- Frames a touchscreen in the sloping face of a robot's head, and holds it in place.
- Datum: centre of the bezel's back, which lies on the floor of a recess.
- Recess: 260 x 127 mm, corners R5, 16 mm deep. The bezel's front should lie flush with the face round it.
- Screen module: 228 x 96 x 12 mm, corners R5. At least 210 x 85 mm of its face must stay free.
- A foam frame, 3 mm thick, lies behind the module and should be squeezed by about a third.
- Four M3 x 12 screws come from behind through the 4 mm recess floor, at (±121.5, ±40) mm.
- Used by many hands, wiped with disinfectant, and leaned on with up to 70 N.
- 100 a year; no screws may show.

At 100 a year I mill it from ABS plate, entirely from the back, so one set-up does the pocket, the window and the screw holes.

The depth adds up from the front: a 2 mm lip, the 12 mm module, and 2 mm left for the 3 mm foam. The foam is squeezed by a third and presses the module against the lip, so the module needs no screws of its own. Together that makes 16 mm, flush with the face.

Outside it is 258 x 125 mm, 1 mm clear of the recess all round. The pocket gives the module 0.2 mm on each side. The window of 216 x 88 mm leaves the lip overlapping by 6 mm at the ends and 4 mm above and below.

The end borders are about 15 mm wide, room for blind M3 threads. They are 9 mm deep for screws that enter 8, and the front stays unbroken there. The lower border is solid too. Nothing lies behind it but the closed recess floor, so a 6 mm hole there would only gather dirt and disinfectant, 16 mm deep where no cloth reaches.

The part in build123d (millimetres):

```python
"""Screen bezel. z = 0 is its back."""

from math import radians, tan
from build123d import *

SIDES = (1, -1)  # +x and -x; y runs up the sloping face
PLAY = 0.2  # on each side of the screen module
PITCH = {3: 0.5, 4: 0.7, 5: 0.8, 6: 1, 8: 1.25, 10: 1.5}  # ISO metric coarse
DRILL_POINT = tan(radians(31))  # height of a 118 degree point over its radius
RECESS_R = 5
BEZEL, VIEW, BEZEL_LIP = (258, 125, 16), (216, 88), 2
MODULE, BEZEL_BOLTS = (228, 96, 12), (243, 80)
BEZEL_POCKET, BEZEL_THREAD = (MODULE[0] + 2 * PLAY, MODULE[1] + 2 * PLAY, RECESS_R), 9


def both(*points):
    """The points and their mirror images across the middle plane."""
    return [(side * x, y) for x, y in points for side in SIDES]


def grid(w, l):
    return both((w / 2, -l / 2), (w / 2, l / 2))


def below(points, z):
    return [Pos(x, y, z) * Rot(180, 0, 0) for x, y in points]


def half_section(*points):
    """The outline (radius, z) of a turned piece."""
    with BuildSketch(Plane.XZ) as outline:
        Polygon(*points, align=None)
    return outline.sketch


def rounded(w, l, r, inset=0):
    with BuildSketch() as outline:
        RectangleRounded(w - 2 * inset, l - 2 * inset, r - inset)
    return outline.sketch


def core_depth(d, depth):
    """How deep the tap drill's full diameter goes for a blind thread."""
    return depth + 3 * PITCH[d]


def blind_hole(d, depth, thread=0):
    """A drilled hole below z = 0, with its point; tapped if thread gives a length."""
    core = (d - PITCH[d] if thread else d) / 2
    steps = [(d / 2, 0), (d / 2, -thread), (core, -thread)] if thread else [(core, 0)]
    with BuildPart() as hole:
        revolve(half_section((0, 0), *steps, (core, -depth), (0, -depth - core * DRILL_POINT)), Axis.Z)
    return hole.part


def tapped_hole(d, depth):
    return blind_hole(d, core_depth(d, depth), depth)


with BuildPart() as bezel:
    extrude(rounded(*BEZEL[:2], RECESS_R), BEZEL[2])
    extrude(rounded(*BEZEL_POCKET), BEZEL[2] - BEZEL_LIP, mode=Mode.SUBTRACT)
    extrude(rounded(*VIEW, 3), BEZEL[2], mode=Mode.SUBTRACT)
    with Locations(*below(grid(*BEZEL_BOLTS), 0)):
        add(tapped_hole(3, BEZEL_THREAD), mode=Mode.SUBTRACT)

result = bezel.part
```
